Carry the lower end of a 50 A fuse so that it swings, conducts, and lifts off with tongs at about 54 degrees open. From the pivot, a fixed sleeve 17 mm across between cheeks 58 mm apart, the upright fuse's axis is 46 mm forward and its end face 22 mm up. That end is a 44 mm cap, 4 thick, then a 50.8 mm ferrule. A clamp band with two M6 screws, 74 apart and 45 up, holds it from the front, and a 9.7 mm signal button must drop 10 mm through below. Closed, a sprung contact strip lies 21 mm behind the pivot. At 60 degrees the part must land on two ribs, 33 mm apart inside, 21.8 behind the pivot and 19 to 44 below it, under 80 N·m, without jumping off. 600 a year.

Lifting off calls for an open hook, and the fuse calls for a cradle; one aluminium bronze sand casting joins them, silvered for contact. The cradle is bored 50.8 mm with a 44 mm recess for the cap, which bears on a 4 mm shelf. A 16 mm hole there lets the button through. The ears' front faces lie 0.8 mm behind the fuse's axis, leaving the band room to draw tight.

The throat is 17.2 mm wide for the 17 mm sleeve. It points 15 degrees past the open position, so about a quarter of the stop's thrust pulls the hook on instead of off. Two prongs with flat soles land on the ribs, and a rounded nose above meets the contact strip on closing. The hub's sides are milled to 57.5 mm, which leaves 0.5 mm of play between the cheeks.

The model, in FreeCAD:

```python
"""Hinge fitting."""

import math

import FreeCAD as App
import Part
from FreeCAD import Vector

BASE_Z = 318
POST_PITCH = 310
POST_L = 150
CUSHION_T = 1
LOWER_Z = BASE_Z - POST_PITCH / 2
SEAT = POST_L + 2 * CUSHION_T  # from the base to the terminals
DRAFT = 1.2
STOCK = 1.5
CHEEK_GAP = 58
PIVOT_Y, PIVOT_H = -51, 39
PAD_H = 15.5
SLEEVE_D = 17
FUSE_Z = 134
FUSE_H = 85
FERRULE_D = 50.8
CAP_D = 44
CAP_T = 4
FERRULE_R = FERRULE_D / 2
PIVOT = (0, -SEAT - PIVOT_H, LOWER_Z + PIVOT_Y)
CRADLE_Y, SHELF_Z = PIVOT_H - FUSE_H, FUSE_Z - PIVOT[2]
CRADLE_R, CRADLE_GAP, SHELF_R, SHELF_T, STRAP_Z = 31, 0.8, 24, 4, 45  # CRADLE_GAP lets the strap draw tight
NECK_TOP, NECK_FOOT = (CRADLE_Y + 12, SHELF_Z + 12), (CRADLE_Y + 18, SHELF_Z - 2)  # the hook's root in the cradle
SIGHT_HOLE = 16  # for the indicator
EAR_PITCH, EAR_W, EAR_T = 74, 21, 12
HOOK_W, THROAT_R, MOUTH, PRONG_L, TIP_R = 44, SLEEVE_D / 2 + 0.1, 50, 37, 3.5
FORK_W, FORK_AT, PRONG_R, PRONG_TAPER = 20, 31, 4.5, 18
OPEN = 60
THROAT = 75
HOOK_LIP, HOOK_WALL, HOOK_STOCK, HUMP_R, HUMP_AT, SOLE_L = 6, 8, 2.2, 20, 1, 6  # flat soles land on the stop
HUB_W, HUB_CORNER, HUB_LEAD = CHEEK_GAP - 0.5, (-27, -9), 25  # the hub's flat sides run between the cheeks
HEEL_R, NOSE_R, NOSE_Z = THROAT_R + HOOK_WALL, 5, 3.5  # the nose wipes onto the lower contact in the last 15 degrees
STRAP_W = 19
STRAP_L = EAR_PITCH + STRAP_W
CONTACT_T = 2.5
X_AXIS = Vector(1, 0, 0)


def turned(y, z, angle):
    """The point (y, z), turned about the pivot."""
    return App.Rotation(X_AXIS, angle).multVec(Vector(0, y, z))


def hook_edge(stock=0):
    """The hook's working edge in (y, z) about the pivot: a chain of rounds (hollow ones negative) and their tangents.

    Listed as points: the ends of each tangent, with the middle of the arc between one tangent and the next.
    """
    pivot, tip = Vector(), turned(THROAT_R + TIP_R, -PRONG_L, -MOUTH)
    lip, hump = turned(-THROAT_R, -HOOK_LIP, -THROAT), turned(THROAT_R + HUMP_R, -HUMP_AT, -THROAT)
    sole, nose = tip + turned(0, SOLE_L, -OPEN), Vector(0, PIVOT_H - PAD_H - CONTACT_T - NOSE_R, NOSE_Z)
    rounds = [(lip, 0), (pivot, -THROAT_R), (hump, HUMP_R), (tip, TIP_R), (sole, TIP_R), (hump, HOOK_WALL - HUMP_R),
              (pivot, HEEL_R), (nose, NOSE_R), (pivot, HEEL_R)]
    points = []
    last = 0
    for (a, ra), (b, rb) in zip(rounds, rounds[1:]):
        run = b - a
        out = math.degrees(math.atan2(run.z, run.y) - math.acos((ra - rb) / run.Length))
        if points:
            swing = (out - last) % 360 if ra > 0 else -((last - out) % 360)
            points.append(a + turned(ra + stock, 0, last + swing / 2))
        points += [a + turned(ra + stock, 0, out), b + turned(rb + stock, 0, out)]
        last = out
    return points


def draw_edge(points):
    """The lines and arcs through the points of a working edge."""
    edges = []
    for i in range(0, len(points), 3):
        if i:
            edges.append(Part.Arc(*points[i - 2:i + 1]).toShape())
        edges.append(Part.LineSegment(points[i], points[i + 1]).toShape())
    return edges


def hook_cut(stock=0):
    """The working edge, drawn on at both ends until it leaves the casting."""
    points = hook_edge(stock)
    points[0] = points[0] - (points[1] - points[0]).normalize() * 2
    points[-1] = points[-1] + (points[-1] - points[-2]).normalize() * 12
    return points


def fork_scrap():
    """What is cut away round and between the two prongs, seen square to them."""
    end = -PRONG_L - TIP_R + 0.5
    half = [(HOOK_W, end - 20), (HOOK_W, end + PRONG_TAPER), (HOOK_W / 2 + 1, end + PRONG_TAPER), (HOOK_W / 2 - 0.5, end),
            (FORK_W / 2, end), (FORK_W / 2, -FORK_AT)]
    points = [Vector(-x, y, 0) for x, y in reversed(half)] + [Vector(x, y, 0) for x, y in half]
    root = Part.Arc(points[-1], Vector(0, FORK_W / 2 - FORK_AT, 0), points[0]).toShape()
    outline = Part.Wire(Part.makePolygon(points).Edges + [root])
    scrap = Part.Face(outline).extrude(Vector(0, 0, -2 * HEEL_R))
    corners = [e for e in scrap.Edges if abs(e.CenterOfMass.y - end) < 0.01 and e.BoundBox.ZLength > 1]
    return scrap.makeFillet(PRONG_R, corners)


def drafted_slab(low, high, reach):
    """A slab between two heights, both faces drafted from a parting at x = 0."""
    rise = reach * math.tan(math.radians(DRAFT))
    corners = [(-reach, low + rise), (0, low), (reach, low + rise), (reach, high - rise), (0, high), (-reach, high - rise)]
    points = [Vector(x, -2 * reach, z) for x, z in corners]
    return Part.Face(Part.makePolygon(points + points[:1])).extrude(Vector(0, 4 * reach, 0))


def drafted_round(radius, z0, z1):
    """An upright cylinder whose ends are drafted from a parting at x = 0."""
    return drafted_slab(z0, z1, radius + 1).common(Part.makeCylinder(radius, 2 * z1))


def cradle_core():
    core = drafted_round(FERRULE_R - STOCK, SHELF_Z + CAP_T + STOCK, STRAP_Z + 30)
    core = core.fuse(drafted_round(CAP_D / 2 - STOCK, SHELF_Z + STOCK, STRAP_Z)).removeSplitter()
    return core.translated(Vector(0, CRADLE_Y, 0))


def hook_outline(x, inset=0):
    """The hook's cast outline at x, drawn in on all sides by inset."""
    edge = hook_edge(HOOK_STOCK)
    chain = [edge[-2], edge[-1], Vector(0, *NECK_TOP), Vector(0, *NECK_FOOT), edge[0] * 1.6, edge[0], edge[1]]
    neck = []
    for a, b, c in zip(chain, chain[1:], chain[2:]):
        u, v = (b - a).normalize(), (c - b).normalize()
        neck.append(b + X_AXIS.cross(u + v) * (inset / (1 + u.dot(v))))
    edge = hook_edge(HOOK_STOCK - inset)
    edge[0], edge[-1] = neck[-1], neck[0]
    return Part.Wire(draw_edge(edge) + Part.makePolygon(neck).Edges).translated(Vector(x, 0, 0))


def hub_outline(x, inset=0):
    """The hub's flat side at x, square to the mouth, drawn in on all sides by inset."""
    y0, z0 = HUB_CORNER[0] + inset, HUB_CORNER[1] + inset
    y1, z1 = HUB_CORNER[0] + HUB_W - inset, HUB_CORNER[1] + HOOK_W - inset
    return Part.makePolygon([Vector(x, y, z) for y, z in ((y0, z0), (y1, z0), (y1, z1), (y0, z1), (y0, z0))])


def hook_casting():
    depth = (HUB_W - HOOK_W) / 2 + STOCK
    lead = depth * math.tan(math.radians(HUB_LEAD))
    flanks = Part.makeBox(HOOK_W, 4 * PRONG_L, 4 * PRONG_L, Vector(-HOOK_W / 2, -2 * PRONG_L, -2 * PRONG_L))
    for side in (1, -1):
        flank = Part.makeLoft([hub_outline(side * HOOK_W / 2), hub_outline(side * (HOOK_W / 2 + depth), lead)], True, True)
        flanks = flanks.fuse(flank.rotated(Vector(), X_AXIS, -MOUTH))

    reach = HUB_W / 2 + 2 * STOCK
    inset = reach * math.tan(math.radians(DRAFT))
    hook = Part.makeLoft([hook_outline(-reach, inset), hook_outline(0), hook_outline(reach, inset)], True, True)
    return hook.common(flanks)


def fitting_casting():
    front = CRADLE_Y + CRADLE_GAP - STOCK
    cradle = drafted_round(CRADLE_R, SHELF_Z - SHELF_T, STRAP_Z + EAR_W / 2).translated(Vector(0, CRADLE_Y, 0))
    cradle = cradle.common(drafted_slab(front, front + 2 * CRADLE_R, CRADLE_R + 1).rotated(Vector(), X_AXIS, -90))
    shelf = drafted_round(SHELF_R, SHELF_Z - SHELF_T, SHELF_Z + STOCK + 1).translated(Vector(0, CRADLE_Y, 0))

    ears = drafted_slab(STRAP_Z - EAR_W / 2, STRAP_Z + EAR_W / 2, STRAP_L / 2 + 0.5)
    ends = [e for e in ears.Edges if abs(e.CenterOfMass.x) > CRADLE_R and e.BoundBox.YLength > 1]
    ears = ears.makeFillet(EAR_W / 2 - 1, ends)
    ears = ears.common(drafted_slab(front, front + EAR_T + STOCK, STRAP_L).rotated(Vector(), X_AXIS, -90))

    casting = cradle.fuse(shelf).fuse(ears).fuse(hook_casting()).removeSplitter()
    return casting.cut(cradle_core())


fitting = fitting_casting()

# the cap bears here, far from the strap
fitting = fitting.cut(Part.makeCylinder(CAP_D / 2, STRAP_Z, Vector(0, CRADLE_Y, SHELF_Z)))
fitting = fitting.cut(Part.makeCylinder(SIGHT_HOLE / 2, 3 * SHELF_T, Vector(0, CRADLE_Y, SHELF_Z - 2 * SHELF_T)))
# seat for a 2 in ferrule
fitting = fitting.cut(Part.makeCylinder(FERRULE_R, STRAP_Z, Vector(0, CRADLE_Y, SHELF_Z + CAP_T)))
fitting = fitting.cut(Part.makeBox(2 * STRAP_L, FERRULE_D, STRAP_Z,
                                   Vector(-STRAP_L, CRADLE_Y + CRADLE_GAP - FERRULE_D, SHELF_Z)))
for x in (-EAR_PITCH / 2, EAR_PITCH / 2):
    fitting = fitting.cut(Part.makeCylinder(6 / 2, 2 * EAR_T, Vector(x, CRADLE_Y, STRAP_Z), Vector(0, 1, 0)))

milled, beyond = hook_cut(), hook_cut(2 * STOCK)
band = Part.Wire(draw_edge(milled) + [Part.LineSegment(milled[-1], beyond[-1]).toShape()]
                 + draw_edge(beyond)[::-1] + [Part.LineSegment(beyond[0], milled[0]).toShape()])
band = Part.Face(band.translated(Vector(-HUB_W, 0, 0)))
fitting = fitting.cut(band.extrude(Vector(2 * HUB_W, 0, 0)))

for x in (HUB_W / 2, -HUB_W):
    side = Part.Face(hub_outline(x)).extrude(Vector(HUB_W / 2, 0, 0))
    fitting = fitting.cut(side.rotated(Vector(), X_AXIS, -MOUTH))

fitting = fitting.cut(fork_scrap().rotated(Vector(), X_AXIS, 90 - MOUTH))

result = fitting.removeSplitter()
Part.show(result)
```
